The battery hatch under a drone closes with one captive M4 thumbscrew at its tail. Something has to hang from the equipment tray and receive that screw, flight after flight.

From the middle of the tray's rear edge, on its underside:
- Tray: 1 mm sheet. Two 2.2 × 6.5 mm tapping screws come down through it, 9.5 mm either side and 3.7 mm ahead.
- Hatch: its inner face passes 0.7 mm behind the datum at 11 mm down and leans 4 degrees, its top further aft. The thumbscrew enters there, square to the face, and reaches 7 mm in. It carries a retaining ring 7 mm across, which stands 1 mm inside the face.
- Battery: rear face 8.5 mm ahead. Its straps pass 14 mm either side.

Handling pulls with 20 N. Make 300 a year.

The thumbscrew is turned at every battery change, so its thread must be metal: an M4 brass insert, 6 mm long, set hot into a printed PA12 block. Printing makes the 4-degree face at no extra cost. The insert's hole stands upright in the build, which keeps it round.

The block is 26 mm wide, 1 mm inside the straps on each side, and starts 7.5 mm ahead of the datum, behind the battery. From the screws it narrows to a round boss 12 mm across, about 8 mm long.

The rear face follows the hatch, so the thumbscrew clamps the sheet flat on it. A recess 8 mm wide and 1.5 mm deep swallows the retaining ring, and the insert starts at its floor.

The 20 N act 11 mm below the tray and tilt the block about the tray's edge, 3.7 mm behind the screws: 20 × 11 / 3.7 = 59 N, or 30 N a screw. Each has 5.5 mm of grip in a 1.75 mm hole.

CAD program (CadQuery, mm):

```python
"""Cover keeper. Hangs from the tail of the tray and takes the cover's thumbscrew.
Drawn in the drone's own axes, y aft and z up: the middle of the tray's rear edge, on its underside, is at (0, 255, -9)."""

import math
import cadquery as cq

LATCH_BOSS = 11
LATCH_L = 8.5
LATCH_RECESS = 1.5
RING_D = 7
SEAT_Z = -8
TRAY_T = 1
COVER_T = 1
COVER_END = 258
COVER_KEEL = [(130, -43.8), (198, -53.5), (255, -44)]
TAIL_DRAFT = 4
KEEPER_Z = -20
KEEPER_FRONT = 247.5
KEEPER_W = 26
KEEPER_SCREWS = (9.5, 251.3)
SIDES = (1, -1)  # left, right
TRAY_Z = SEAT_Z - TRAY_T
KEEPER_PLACES = [(side * KEEPER_SCREWS[0], KEEPER_SCREWS[1]) for side in SIDES]


def tan(degrees):
    return math.tan(math.radians(degrees))


def both_sides(points):
    return [*points, *((-x, y) for x, y in reversed(points) if x)]


def across(y):
    """A workplane across the aircraft at a station: x stays x, and its y is the height."""
    return cq.Workplane("XZ", origin=(0, y, 0))


COVER_TAIL = cq.Plane(
    origin=(0, COVER_KEEL[-1][0] + (KEEPER_Z - COVER_KEEL[-1][1]) * tan(TAIL_DRAFT), KEEPER_Z),
    xDir=(1, 0, 0),
    normal=(0, 1, -tan(TAIL_DRAFT)),
)
KEEPER = cq.Workplane(COVER_TAIL).workplane(offset=-COVER_T)

keeper = (
    across(KEEPER_FRONT)
    .polyline(both_sides([(LATCH_BOSS / 2, KEEPER_Z), (KEEPER_W / 2, TRAY_Z - 6), (KEEPER_W / 2, TRAY_Z)]))
    .close()
    .extrude(KEEPER_FRONT - COVER_END)
)
boss = (
    across(KEEPER_FRONT)
    .moveTo(0, KEEPER_Z)
    .circle(LATCH_BOSS / 2 + 0.5)
    .extrude(KEEPER_FRONT - COVER_END)
)
keeper = keeper.union(boss).cut(KEEPER.rect(60, 60).extrude(10))

# Room for a thumbscrew's ring, then the hole for an M4 insert
keeper = keeper.copyWorkplane(KEEPER).cboreHole(5, RING_D + 1, LATCH_RECESS, depth=LATCH_L + 2)

keeper = (
    keeper.copyWorkplane(cq.Workplane("XY", origin=(0, 0, TRAY_Z)))
    .pushPoints(KEEPER_PLACES)
    .hole(2 * 0.875, 12)
)

result = keeper
```
